- Closes the front of a guide column on a sheet metal shear, and gives the lock nut of a gib adjuster its seat.
- Datum: x outward from the column's open inner side, y to the rear from the cutting line, z from the floor.
- The column's side wall has its inner face at x = 70 and its front edge at y = -45. The column runs from z = 820 to 1120, where a tray covers it.
- Directly behind stands a guide bar with its front face at y = -35.
- An M20 adjuster passes through at x = 34, z = 1010. Its nut, 30 across flats, bears at y = -45.
- A lug of the hold-down moves up and down in front, between z = 863 and 920, with its rear face at y = -47.
- The slider's push goes into the guide bar's thread; only the nut's clamping force acts here.
- Dusty workshop. 120 a year.

The nut needs a firm face 10 mm in front of the guide bar, and the column has to be shut against grinding dust. One flat plate does both.

- **Plate, 70 x 300 x 10 mm, S235.** It fills the space from the open side to the wall and lies against the guide bar, so the nut clamps solid steel and cannot bend a hollow cover. Its face is flush with the wall's edge and leaves 2 mm to the moving lug.
- **One hole of 22 mm.** It clears the M20 adjuster by 1 mm all round, so the thread in the guide bar alone decides where the adjuster stands. The 30 mm nut, whose chamfer leaves a bearing face of at least 27.7 mm, still bears on a ring almost 3 mm wide.
- **Laser cut, welded in and painted.** Outline and hole come from one cut, with no bend and no thread.

The part in FreeCAD (millimetres):

```python
"""Column front. Here y = 0 is the middle of the plate's thickness, which stands 40 in front of the cutting line; x and z are the column's."""

import FreeCAD as App
import Part
from FreeCAD import Vector

Y = Vector(0, 1, 0)
FRAME_W = 80
WALL = 10
POCKET = FRAME_W - WALL
TABLE_Z, COLUMN_TOP = 820, 1120
FRONT_GIB_Z = 1010
ADJUSTER_X = 34
ADJUSTER_D = 20

plate = Part.makeBox(POCKET, WALL, COLUMN_TOP - TABLE_Z, Vector(0, -WALL / 2, TABLE_Z))
hole = Part.makeCylinder((ADJUSTER_D + 2) / 2, WALL, Vector(ADJUSTER_X, -WALL / 2, FRONT_GIB_Z), Y)

result = plate.cut(hole)
Part.show(result)
```
